- Needed: 3,000 a year, one for each pair of tapered roller bearings on an output shaft.
- It keeps the two inner rings apart and so sets the bearings' preload, 0.02 mm.
- Datum: the front inner ring's rear face. The rear inner ring starts 8 mm behind it, nominally; the true distance differs from pair to pair and is gauged.
- Shaft through it: 28.025 across.
- Inner rings' faces toward it: 29.2 to 35 across.
- The bearings are 320/28 X. Their cages need whatever stands against these faces to be 33 across at most.
- Housing bore round it: 46, standing still.
- A nut clamps the rings and this piece together with about 20 kN.
- It turns at up to 600 rpm, in oil.

Preload comes from length alone, so this is a plain ring whose two faces are ground parallel, to the length gauged for its pair. Turned C45 tube is enough, since it clears the bearings' cages and nothing rubs on it.

The bore is 28.1, which slides over the 28.025 seat. The outside is 33, the most that the bearings' cages allow. At 35, level with the inner rings' faces, it would be 2 mm too wide, and the cages could rub on it. The clamping force still passes straight through, and the ring stays 6.5 mm clear of the housing.

Edges are broken by 0.3 at both ends, inside and out, so that no burr falsifies the length. The inner rings touch the faces left from 29.2 to 32.4 across, or on 155 mm². At 20 kN that makes 129 MPa, far below C45's yield, so the ring takes no set. It does spring: it gets 0.003 mm shorter under the nut, which would add to the preload, so it is ground 0.003 mm over the gauged length.

CAD program (OpenSCAD, mm):

```openscad
// Cone spacer.

$fn = 96;

taper_bearing = [28, 52, 16];
spacer = [taper_bearing[0] + 0.1, 33, 8];  // 33 across clears the bearings' cages; ground to each gauged pair for 0.02 of preload; the nut clamps cones and spacer with 90 Nm
spacer_outside = [[spacer[1] - 0.6, 0], [spacer[1], 0.3], [spacer[1], spacer[2] - 0.3], [spacer[1] - 0.6, spacer[2]]];
spacer_bore = [[spacer[0] + 0.6, 0], [spacer[0], 0.3], [spacer[0], spacer[2] - 0.3], [spacer[0] + 0.6, spacer[2]]];

// Half section of a round piece, from diameters and heights.
module section(outside, bore) {
    polygon([
        for (p = outside) [p[0] / 2, p[1]],
        for (i = [len(bore) - 1 : -1 : 0]) [bore[i][0] / 2, bore[i][1]]
    ]);
}

rotate_extrude()
    section(spacer_outside, spacer_bore);
```
